300 left-hand side panels a year, please, for a rack-mount RF generator cooled by room air at 5 to 35 °C. The panel joins the frame, lets air in and hangs the unit on its slide rail.

Measure y forwards from the rear face and z up from the case's lower edge. The case is 450 mm long. The outer face has 3 mm to the rack's runner. Fixings are M3 unless marked M4; the end walls, floor and deck are tapped for them.

- End walls: fixings at y 10 and 440, z 29.5 and 119.5.
- Floor: rim up to z 22.5, fixings at z 16.5, y 45, 165, 285 and 405.
- Deck: top at z 98.5, rim down to 82.5, fixings at z 88.5, y 130, 250 and 370. A power supply below it and circuit boards above it both need air.
- Covers: inner faces at z 1.5 and 147.5, fixings 10 mm in from the outer face, y 30, 160, 290 and 420.
- Rail, outside, fitted last: z 67 to 87, M4 at z 78, y 22, 142, 262 and 382. It carries 113 N, half the weight of the 23 kg unit.
- Rack ear, outside, fitted last: y 410 to 450, M4 at y 422, z 29.5, 74.5 and 119.5.

This panel hangs half the unit's weight on the rail and feeds air to two levels. I made it a channel of 1.5 mm steel, punched, folded and zinc-plated. Its top and bottom edges turn in 16 mm and carry eight drawn collars, tapped M3, for the covers.

**Air.** There are two fields of 186 holes, one centred at z 42 and one at z 117. The lower opens between the floor's rim and the deck's rim, the upper just above the deck, and the rail passes between them. At 4.5 mm no finger gets through. Each field is open over 186 × 15.9 = 2,960 mm².

**Rail and ear.** Both go on when the case is shut and no one can reach a loose nut. Seven 5.4 mm holes therefore hold pressed-in M4 nuts. The rail's four share 113 N, or 28 N each.

**Frame screws.** All eleven are countersunk. The ear lies flat over two of them, the rail's edge overlaps the deck's three, and the runner passes 3 mm away.

The model, in FreeCAD:

```python
"""Left side."""

import FreeCAD as App
import Part
from FreeCAD import Vector

RIGHT, UP = Vector(1, 0, 0), Vector(0, 0, 1)
DOWN = -UP

T = 1.5
BEND, LIP, INSET = 2 * T, 16, 10  # from a corner to the end of its bend, its flange and its screws
COLLAR = 1.3  # a collar gives 2.8 of M3 thread, more than a nut: the screw breaks first
COUNTERSINK = 6.3
SUNK_HOLE = 4.1
CLINCH_D = 5.4
WIDTH, HEIGHT = 430, 149
DEPTH = 450
SIDE_X = WIDTH / 2
MID_Z = HEIGHT / 2
VENT_D = 4.5
VENT_PITCH = 10
VENT_ROWS = 4
RAIL_Y = 2
RAIL_Z = 67
RAIL_L, RAIL_HOLE_Z, RAIL_PITCH = 400, 11, 120
EAR_HOLE_Y = 28
WALL_SCREW_PITCH = 45
SIDE_VENT_Y, SIDE_VENT_ZS, SIDE_VENT_COLUMNS = 255, (42, 117), 27
FLOOR_Z = 8
DECK_Z = 98.5
DECK_Y = 250

COVER_HOLE_YS = [DEPTH / 2 + (i - 1.5) * 130 for i in range(4)]
END_SPOTS = [(y, MID_Z + k * WALL_SCREW_PITCH) for y in (INSET, DEPTH - INSET) for k in (-1, 1)]
FLOOR_SPOTS = [(y, FLOOR_Z - T + INSET) for y in (45, 165, 285, 405)]
DECK_SPOTS = [(DECK_Y + dy, DECK_Z - INSET) for dy in (-120, 0, 120)]
RAIL_HOLES = [(RAIL_Y + RAIL_L / 2 + (k - 1.5) * RAIL_PITCH, RAIL_Z + RAIL_HOLE_Z) for k in range(4)]
EAR_HOLES = [(DEPTH - EAR_HOLE_Y, MID_Z + k * WALL_SCREW_PITCH) for k in (-1, 0, 1)]


def long_edges(shape, x):
    """Edges that run the whole depth at this x."""
    return [e for e in shape.Edges if abs(e.Length - DEPTH) < 1e-4 and abs(e.CenterOfMass.x - x) < 1e-4]


def holes(spots, d):
    """Cutters through the web at (y, z)."""
    return [Part.makeCylinder(d / 2, T, Vector(-SIDE_X, y, z), RIGHT) for y, z in spots]


def countersinks(spots):
    depth = (COUNTERSINK - SUNK_HOLE) / 2
    cones = [Part.makeCone(COUNTERSINK / 2, SUNK_HOLE / 2, depth, Vector(-SIDE_X, y, z), RIGHT) for y, z in spots]
    return cones + holes(spots, SUNK_HOLE)


def vents(z, columns, rows=VENT_ROWS):
    spots = [
        (SIDE_VENT_Y + (i - (columns - n - 1) / 2) * VENT_PITCH, z + (j - (rows - n - 1) / 2) * VENT_PITCH)
        for n in (0, 1)
        for i in range(columns - n)
        for j in range(rows - n)
    ]
    return holes(spots, VENT_D)


# web and flanges
side = Part.makeBox(LIP, DEPTH, HEIGHT - 2 * T, Vector(-SIDE_X, 0, T))
side = side.cut(Part.makeBox(LIP, DEPTH, HEIGHT - 4 * T, Vector(-SIDE_X + T, 0, 2 * T)))
side = side.makeFillet(BEND, long_edges(side, -SIDE_X))
side = side.makeFillet(BEND - T, long_edges(side, -SIDE_X + T))

# Drawn collars, tapped M3
collars, threads = [], []
for z, inward in ((T, UP), (HEIGHT - T, DOWN)):
    for y in COVER_HOLE_YS:
        at = Vector(-SIDE_X + INSET, y, z)
        collars.append(Part.makeCylinder((3 + T) / 2, COLLAR, at + inward * T, inward))
        threads.append(Part.makeCylinder(3 / 2, T + COLLAR, at, inward))
side = side.multiFuse(collars).removeSplitter()

cutters = threads + countersinks(END_SPOTS + FLOOR_SPOTS + DECK_SPOTS) + holes(RAIL_HOLES + EAR_HOLES, CLINCH_D)
for z in SIDE_VENT_ZS:
    cutters += vents(z, SIDE_VENT_COLUMNS)

result = side.cut(cutters).removeSplitter()
Part.show(result)
```
